- Keeps a hanging cable loop off the fixed base as a robot's turret turns above it.
- Datum: the turning axis and the turret's flat top. The loop crosses 275 mm behind the axis, its middle 45 mm above that top; the bundle is 34 mm thick.
- The flat top ends 187 mm behind the axis, measured 105 mm to either side.
- Two cable clips stand on the top about 180 mm behind the axis, within 75 mm of the middle line.
- Within 400 mm of the axis, parts on the base come up to 118 mm below the top; further out, to 228 mm below it.
- Fitters step on it: 1,000 N at the rear edge, about 450 mm behind the axis.
- Indoors, dusty; 300 needed yearly.

The boot decides the thickness. From the end of the seat to the rear edge is about 260 mm, so 1,000 N gives 260 N m. Two legs, each 50 mm wide in 9.53 mm plate, take it at about 175 MPa, with their edges rounded; mild steel yields at 235. Plate of 6.35 mm would bend.

The guard is a hoop 260 mm wide. Its legs stand 160 mm apart and straddle the cable clips, and each has two M8 screws. Behind the seat the plate slopes down by 22°, under the loop. It then turns straight down into a 60 mm lip, so at the rear cables meet a round bend and not a cut edge. The loop crosses the legs sideways, 24 mm above the plate, and if it sags it lies on their cut edges. A plain break of 0.4 mm would chafe the cables there, so these edges have a radius of 2 mm. The lip ends 145 mm below the seat, clear of the base.

One laser-cut blank and two bends make it. The edges of the hoop and its opening are rounded on the flat blank, on both faces, so that it can't be bent with sharp edges on top.

The part in OpenSCAD (millimetres):

```openscad
// Cable guard. A hoop of plate that slopes down behind the turret, under the harness's loop.
//
// x runs rearward from the plate's front end, which lies 122 mm behind the turning axis; z = 0 is the turret's flat top.

$fn = 96;
eps = 0.01;

GUARD_EDGE = 2;  // radius of the hoop's cut edges, on which the loop's cables lie if it sags
CLEARANCE = 9;  // hole diameter for an M8 screw
GUARD_THICK = 9.53;
GUARD_HALF = 130;
GUARD_BAR = 50;
GUARD_RADIUS = 16;
GUARD_CORNER = 20;
GUARD_FLAT = 135;
GUARD_SLOPE = 22;
GUARD_RAMP = 185;
GUARD_LIP = 60;
GUARD_BOLTS = [14, 44];

middle = GUARD_RADIUS + GUARD_THICK / 2;
inside = GUARD_HALF - GUARD_BAR;

// Cross-section of the plate, with rounded edges.
module section(width) {
    offset(r = GUARD_EDGE)
        square([width - 2 * GUARD_EDGE, GUARD_THICK - 2 * GUARD_EDGE], center = true);
}

// Cross-sections of two bars, 2 * half apart.
module bars(half) {
    for (side = [-1, 1])
        translate([side * (half + GUARD_BAR / 2), 0])
            section(GUARD_BAR);
}

// The space between two bars, which flares at their rounded edges.
module gap(half) {
    difference() {
        square([2 * (half + GUARD_EDGE), GUARD_THICK + 2], center = true);
        bars(half);
    }
}

// A straight length of a cross-section, along x.
module run(start, end) {
    translate([start, 0, 0])
        rotate([90, 0, 90])
            linear_extrude(end - start)
                children();
}

// A cross-section bent downward from the x direction.
module bend(angle) {
    translate([0, 0, -middle])
        rotate([-90, -90, 0])
            rotate_extrude(angle = angle)
                translate([middle, 0])
                    rotate(90)
                        children();
}

// The frame at the far end of a bend.
module past_bend(angle) {
    translate([0, 0, -middle])
        rotate([0, angle, 0])
            translate([0, 0, middle])
                children();
}

// Full-width block from start to end along x, with its end edges rounded.
module rounded_ends(start, end) {
    translate([(start + end) / 2, 0, 0])
        rotate([90, 0, 0])
            linear_extrude(2 * GUARD_HALF + 2, center = true)
                section(end - start);
}

// Opening in the ramp, with rounded corners and edges.
module window() {
    x = GUARD_RAMP - GUARD_BAR - GUARD_CORNER;
    y = inside - GUARD_CORNER;
    run(-1, x) gap(inside);
    translate([x, 0, 0])
        rotate([90, 0, 0])
            linear_extrude(2 * y, center = true)
                gap(GUARD_CORNER);
    for (side = [-1, 1])
        translate([x, side * y, 0])
            rotate_extrude()
                intersection() {
                    gap(GUARD_CORNER);
                    translate([0, -GUARD_THICK])
                        square([2 * GUARD_CORNER, 2 * GUARD_THICK]);
                }
}

module flat() {
    intersection() {
        run(-1, GUARD_FLAT + eps) bars(inside);
        rounded_ends(0, GUARD_FLAT + 10);
    }
}

module ramp() {
    difference() {
        run(-eps, GUARD_RAMP + eps) section(2 * GUARD_HALF);
        window();
    }
}

module lip() {
    intersection() {
        run(-eps, GUARD_LIP + 1) section(2 * GUARD_HALF);
        rounded_ends(-10, GUARD_LIP);
    }
}

module guard() {
    flat();
    translate([GUARD_FLAT, 0, 0]) {
        bend(GUARD_SLOPE) bars(inside);
        past_bend(GUARD_SLOPE) {
            ramp();
            translate([GUARD_RAMP, 0, 0]) {
                bend(90 - GUARD_SLOPE) section(2 * GUARD_HALF);
                past_bend(90 - GUARD_SLOPE) lip();
            }
        }
    }
}

difference() {
    translate([0, 0, GUARD_THICK / 2]) guard();
    for (x = GUARD_BOLTS, side = [-1, 1])
        translate([x, side * (GUARD_HALF - GUARD_BAR / 2), -1])
            cylinder(d = CLEARANCE, h = GUARD_THICK + 2);
}
```
